The upper housing shields the drive of a bench mixer from spilled blood, detergent and 70% ethanol, below a tray whose corners sweep down to 118 mm; 2,000 are needed a year. In mm from the upright shaft (y rearward) and the bench, the lower housing meets it with a 2 mm lip along a seam 296 x 440 and with screws at (±84, -211, 52), (±130, -38, 84) and (±132, 128, 70), while a 2 mm steel plate, 214 wide, covers its top at 110 from y -138.5 to the rear and its rear wall down to 68, carries a power socket at x 28 and a switch at x 56, both at height 87, and is held at (±70, -118), (0, 151.5) and (±87, 151.5) over a 4 x 3 sponge gasket, and a plug under it at (30, 132) is reached by hand. A control panel slopes 23° through its start key at (0, -222, 62.5), with a board 9.4 below the surface, screwed at (±17, 0) and (±66, 46) up the slope. A 0.25 mm film glued into the panel's surface, with a 0.5 mm window behind it, closes the openings for five keys, two displays and a lamp.

Deck, rounded shoulders and sloping panel come out of one mould, so there is no joint between them for liquid to enter. It is ABS with 3 mm walls. The deck's sides lean 9° and its rear 4°, which frees them from the tool. At 110 mm the deck stays about 8 mm below the tray's corners.

An opening of 186 x 246 mm lets a hand reach the plug. Round its front and sides runs a groove 5 mm wide and 2 mm deep, which squeezes the 3 mm gasket by a third. The groove is open at the rear, so liquid caught in it drains down the rear wall. The plate's screws go into threaded inserts, in 4 mm bores in 8 mm bosses.

The panel board's posts stand upright, in the mould's direction. Only their screw holes slant, and these are drilled afterwards in a jig. The sprue enters between opening and groove; the plate covers the 8 mm hole left by drilling it out.

CAD program (build123d, mm):

```python
"""Upper housing."""

import math
from functools import cache
from itertools import accumulate
from build123d import *

WALL = 3  # mouldings
GAP = 0.3  # round pieces that lie in a moulded recess
BELLY, DECK = 20, 110
SEAM = [(0, -260, 38), (37, -256, 38), (65, -246, 38), (92.5, -228, 38.5), (115.5, -204.5, 39.5), (132, -182, 41.5), (140, -166, 43.5), (141.5, -150, 47), (142, -131, 52), (142, -96, 62.5), (143, -60, 73),
        (144, -21, 79), (144.5, 19, 79.5), (146, 60, 75), (147.5, 93, 68), (148, 117, 58.5), (147.5, 143, 45), (139, 162, 41), (114, 174, 40), (60, 179, 40), (0, 180, 40)]
SHOULDER = [(-266, 48), (-235, 53), (-200, 59), (-168, 67.5), (-139, 76.5), (-79, 93), (-22, 101.5), (36, 103), (83, 99.5), (124, 88), (156, 71), (184, 52)]  # y, z
ROUNDING = [(0, 0), (0.4, 0.15), (0.9, 0.3), (1.6, 0.45), (2.6, 0.6), (4.4, 0.74), (7.5, 0.86), (12.5, 0.945), (20, 0.99), (31, 1), (46, 1), (64, 1), (83, 1), (102, 1), (121, 1), (140, 1)]  # inset, share of the height
HULL_HALF_W, HULL_HALF_L, HULL_Y = 148, 220, -40
LIP = 2
TOWER_HALF_W, TOWER_FRONT, TOWER_BOW, TOWER_REAR = 119.5, -148, 6, 165
TOWER_LEAN, REAR_LEAN = 9, 4
CASE_SCREWS = [(s * x, y, z) for x, y, z in ((84, -211, 52), (130, -38, 84), (132, 128, 70)) for s in (-1, 1)]  # where the posts meet
SPRUE, SPRUE_D = (0, -119), 8  # drilled out, under the deck plate
PLATE_HALF_W, PLATE_FRONT, PLATE_BOW, PLATE_FOOT, PLATE_T = 107, -138.5, 8, 68, 2
GASKET_HALF_W, GASKET_Y, GASKET_CORNER, GASKET_W, GASKET_T, GASKET_GROOVE = 101, (-128, 160), 10, 4, 3, 2
GASKET_Z = DECK - PLATE_T - GASKET_GROOVE
PLATE_SCREWS = [(-87, 151.5), (0, 151.5), (87, 151.5)]
PLATE_SCREWS += [(-70, -118), (70, -118)]
JACK_X, SWITCH_X, PORT_Z = 28, 56, 87
PANEL_SLOPE = 23
PANEL = Plane(Location((0, -222, 62.5), (PANEL_SLOPE, 0, 0)))
PANEL_EDGE = [(0, -27), (35.5, -23.5), (62, -14), (86, 3), (103, 25), (118, 56.5)]
FILM, FILTER_T = 0.254, 0.5  # film of 0.010 inch
KEYS = [(0, 0), (-32, 10), (-32, -10), (32, 10), (32, -10)]
WINDOWS = [(-32, 32), (32, 32)]
LAMP = (64, 34)
FILTER = (140, 26)
DISPLAY = (50.3, 19, 8)  # four digits of 0.56 inch
PANEL_BOARD_TOP = -9.4  # leaves 0.25 of play under the keys
PANEL_SCREWS, POST_HOLE = [(-17, 0), (17, 0), (-66, 46), (66, 46)], (2.3, 7)
UP = (Align.CENTER, Align.CENTER, Align.MIN)


def tan(degrees):
    return math.tan(math.radians(degrees))


def peg(d, length, draft=1):
    """A drafted round from z = 0, where it is d across, to z = length; a negative draft narrows it."""
    return Solid.make_cone(d / 2, d / 2 + abs(length) * tan(draft), abs(length), Plane.XY if length > 0 else -Plane.XY)


def half_ring(points):
    steps = [0, *accumulate(math.dist(a, b) for a, b in zip(SEAM, SEAM[1:]))]
    speed = points[1].X / SEAM[1][0]
    return Edge.make_spline(points, [Vector(speed, 0), Vector(-speed, 0)], parameters=steps, scale=False)


def ring(points):
    return Wire([edge := half_ring(points), edge.mirror(Plane.YZ)])


def seam(inset, rise=0, level=None):
    """The seam's points moved inward and up, or laid flat at a level."""
    plan = half_ring([Vector(x, y) for x, y, _ in SEAM])
    return [Vector(x, y, z + rise if level is None else level) + Vector(0, 0, inset).cross(plan.tangent_at(Vector(x, y))) for x, y, z in SEAM]


@cache
def contours(side, wall=0):
    """Rings of points from the seam up over the shoulders (side 1) or down to the belly (side -1)."""
    crest = Edge.make_spline([Vector(p) for p in SHOULDER])
    height = lambda y: crest.find_intersection_points(Edge.make_line((y, 0), (y, DECK)))[0].Y if side > 0 else BELLY
    rows = []
    for inset, share in ROUNDING if side > 0 else [*ROUNDING[:8], (22, 1)]:
        plan = [(x * (1 - inset / HULL_HALF_W), HULL_Y + (y - HULL_Y) * (1 - inset / HULL_HALF_L), z) for x, y, z in SEAM]
        rows.append([Vector(x, y, z + share * (height(y) - z)) for x, y, z in plan])
    inner = []
    for before, row, after in zip(rows[:1] + rows, rows, rows[1:]):
        line = half_ring(row)
        inner.append([p - line.tangent_at(p).cross(b - a).normalized() * side * wall for a, p, b in zip(before, row, after)] if wall else row)
    return [*inner, [p - Vector(0, 0, side * wall) for p in rows[-1]]]


def rim(side):
    """From the seam inward: the upper housing's rebate, or the lower one's lip."""
    step, high = (1.5, LIP + GAP) if side > 0 else (1.75, LIP)
    return [seam(step), seam(step + 0.1, high), seam(6, high)]


def skin(side, wall, skirt):
    """The solid under the contours, closed by ruled faces through the skirt's rings, of which the last is flat."""
    smooth = contours(side, wall)
    faces = [*Shell.make_loft(map(ring, smooth)).faces(), *Shell.make_loft(map(ring, [smooth[0], *skirt]), ruled=True).faces()]
    end = smooth[-1]
    if side > 0:
        end = [Vector(p.X / 2, p.Y * 0.9, 70) for p in end]
        faces += Shell.make_loft([ring(smooth[-1]), ring(end)], ruled=True).faces()
    return Solid(Shell([*faces, Face(ring(skirt[-1])), Face(ring(end))]))


def hull(side, wall=0):
    return skin(side, wall, [seam(2, level=60 - 40 * side)] if wall else [*rim(side), seam(7, level=64 - 32 * side)])


@cache
def tower(wall=0):
    with BuildPart() as body:
        for z in (49 - wall, DECK - wall):
            out, rear = (DECK - z) * tan(TOWER_LEAN) - wall, TOWER_REAR + (DECK - z) * tan(REAR_LEAN) - wall
            x, front = TOWER_HALF_W + out, TOWER_FRONT - out
            with BuildSketch(Plane.XY.offset(z)) as plan:
                with BuildLine():
                    bow = ThreePointArc((-x, front + TOWER_BOW), (0, front), (x, front + TOWER_BOW))
                    Polyline(bow @ 1, (x, rear), (-x, rear), bow @ 0)
                make_face()
                fillet(plan.vertices().group_by(Axis.Y)[0], 17 + out)
                fillet(plan.vertices().group_by(Axis.Y)[-1], 9 - wall)
        loft(ruled=True)
        fillet(body.faces().sort_by(Axis.Z)[-1].edges(), 3.5 - wall)
    return body.part


@cache
def brow(wall=0):
    """The raised arc on the deck's front."""
    with BuildPart() as body:
        with BuildSketch(Plane(Location((0, TOWER_FRONT - 1.2 + wall, DECK), (90 - TOWER_LEAN, 0, 0)))):
            with Locations((0, -182)):
                Circle(168 - wall)
            Rectangle(168 - 2 * wall, 44, align=(Align.CENTER, Align.MAX), mode=Mode.INTERSECT)
        extrude(amount=12, dir=(0, 1, 0.3))
    return body.part


def panel_outline(grow):
    half_w, back = PANEL_EDGE[-1]
    points = [(x * (1 + 1.5 * grow / half_w), back + grow + (y - back) * (1 + 2 * grow / (back - PANEL_EDGE[0][1]))) for x, y in PANEL_EDGE]
    with BuildSketch() as outline:
        with BuildLine():
            bow = Spline([(-x, y) for x, y in points[:0:-1]] + points)
            Line(bow @ 1, bow @ 0)
        make_face()
        fillet(outline.vertices(), 7 + grow)
    return outline.sketch


@cache
def pod(wall=0):
    with BuildPart() as body:
        for drop in (0, 36):
            with BuildSketch(Pos(0, 0, -drop) * PANEL.offset(-wall).location):
                add(panel_outline(4 + 0.22 * drop - wall))
        loft(ruled=True)
        fillet(body.faces().sort_by(Axis(PANEL.origin, PANEL.z_dir))[-1].edges(), 3.5 - 0.8 * wall)
        split(bisect_by=Plane.XY.offset(44.5 - wall))
    return body.part


def plate_outline(grow=0, rear=HULL_HALF_L):
    """The deck plate from above, with its bowed front."""
    x, front = PLATE_HALF_W + grow, PLATE_FRONT - grow
    with BuildSketch() as outline:
        with BuildLine():
            bow = ThreePointArc((-x, front + PLATE_BOW), (0, front), (x, front + PLATE_BOW))
            Polyline(bow @ 1, (x, rear), (-x, rear), bow @ 0)
        make_face()
        fillet(outline.vertices().group_by(Axis.Y)[0], 1 + grow)
    return outline.sketch


def plate_recess(wall=0):
    """The deck plate's bed, over the top and down the rear wall."""
    top, foot, deep = DECK - PLATE_T - wall, PLATE_FOOT - 2 * GAP - wall, PLATE_T + GAP + wall
    rear = lambda z: TOWER_REAR + (DECK - z) * tan(REAR_LEAN) - deep
    with BuildPart() as bed:
        with BuildSketch(Plane.YZ) as side:
            Polygon((TOWER_FRONT, top), (rear(top), top), (rear(foot), foot), (rear(foot) + 10, foot), (rear(foot) + 10, DECK + 5), (TOWER_FRONT, DECK + 5), align=None)
            fillet(side.vertices().sort_by_distance((rear(top), top))[0], 4 - wall)
        extrude(amount=HULL_HALF_W, both=True)
        with BuildSketch(Plane.XY.offset(foot)):
            add(plate_outline(GAP + wall))
        extrude(amount=60, taper=-0.6, mode=Mode.INTERSECT)
    return bed.part


def gasket_band(width, longer=0):
    """A U under the deck plate's front and sides; its groove runs out at the rear, and drains the seam down the rear wall."""
    front, rear = GASKET_Y
    with BuildSketch() as band:
        for out, mode in ((width / 2, Mode.ADD), (-width / 2, Mode.SUBTRACT)):
            with Locations((0, rear)):
                RectangleRounded(2 * (GASKET_HALF_W + out), 2 * (rear - front + out), GASKET_CORNER + out, mode=mode)
        split(bisect_by=Plane.XZ.offset(-rear - longer))
    return band.sketch


def blend(joined, body, other, radius):
    return joined.solid().fillet(radius, new_edges(body, other, combined=joined))


def upper_outside(body):
    for other in (tower(), pod()):
        body = blend(body + other, body, other, 3)
    return body + brow() - plate_recess()


def panel_post():
    """Leans against the panel's slope, so that it stands upright in the mould."""
    with BuildPart() as post:
        for z in (0, 9):
            with BuildSketch(Plane.XY.offset(z)), Locations((0, (z - 3) * tan(PANEL_SLOPE))):
                SlotCenterToCenter(2.5, 5.8 + 2 * z * tan(1.5), rotation=90)
        loft(ruled=True)
    return post.part


@cache
def upper_room():
    with BuildPart() as room:
        add(tower(WALL))
        add(plate_recess(WALL), mode=Mode.SUBTRACT)
        with BuildSketch(Plane.XY.offset(GASKET_Z)):  # keeps the wall under the groove
            add(gasket_band(GASKET_W + 9, 6))
        extrude(amount=-2.5, mode=Mode.SUBTRACT)
        with Locations(*[(x, y, DECK - PLATE_T - 10) for x, y in PLATE_SCREWS]):
            add(peg(8, 10), mode=Mode.SUBTRACT)
        for body in (hull(1, WALL), brow(WALL), pod(WALL)):
            add(body)
        with Locations(*CASE_SCREWS):
            add(peg(7, 22) - peg(2.8, 11, -0.5), mode=Mode.SUBTRACT)
        with Locations(PANEL.offset(PANEL_BOARD_TOP)), Locations(*PANEL_SCREWS):
            add(panel_post(), mode=Mode.SUBTRACT)
    return room.part


@cache
def upper_openings():
    """What the upper housing has sunk or cut from above."""
    with BuildPart() as cuts:
        with BuildSketch(Plane.XY.offset(DECK - 8)):  # service opening
            with Locations((0, 17)):
                RectangleRounded(186, 246, 10)
        extrude(amount=12, taper=-3)
        with BuildSketch(Plane.XY.offset(PORT_Z - 12)):  # notch behind the switch and the socket
            with Locations(((JACK_X + SWITCH_X) / 2 + 1, TOWER_REAR - 12)):
                Rectangle(58, 40)
        extrude(amount=DECK + 16 - PORT_Z, taper=-3)
        with Locations(*[(x, y, DECK - PLATE_T - 7.5) for x, y in PLATE_SCREWS]):
            Cylinder(2, 12, align=UP)
        with BuildSketch(Plane.XY.offset(GASKET_Z)):
            add(gasket_band(GASKET_W + 1, 6))
        extrude(amount=GASKET_T)
        with BuildSketch(PANEL.offset(-FILM)):
            add(panel_outline(GAP))
        extrude(amount=2, dir=(0, 0, 1))
        with BuildSketch(PANEL.offset(-FILM - FILTER_T)), Locations((0, WINDOWS[0][1])):
            RectangleRounded(FILTER[0] + 1, FILTER[1] + 1, 2.5)
        extrude(amount=2, dir=(0, 0, 1))
        for (x, y), size in [*((at, DISPLAY) for at in WINDOWS), *((at, (4, 4)) for at in (*KEYS, LAMP))]:
            for z, play in ((-WALL - 1, 1), (1, 1.6)):
                with BuildSketch(PANEL.offset(z)), Locations((x, y + (z + 2) * tan(PANEL_SLOPE))):
                    RectangleRounded(size[0] + play, size[1] + play + 1, 0.8)
            loft(ruled=True)
    return cuts.part


with BuildPart() as housing:
    add(upper_outside(hull(1)))
    for cut in (upper_room(), upper_openings()):
        add(cut, mode=Mode.SUBTRACT)
    with Locations(PANEL.offset(PANEL_BOARD_TOP)), Locations(*PANEL_SCREWS):
        Cylinder(POST_HOLE[0] / 2, POST_HOLE[1], align=UP, mode=Mode.SUBTRACT)
    with Locations((*SPRUE, DECK)):
        Hole(SPRUE_D / 2, 10)

result = housing.part
```
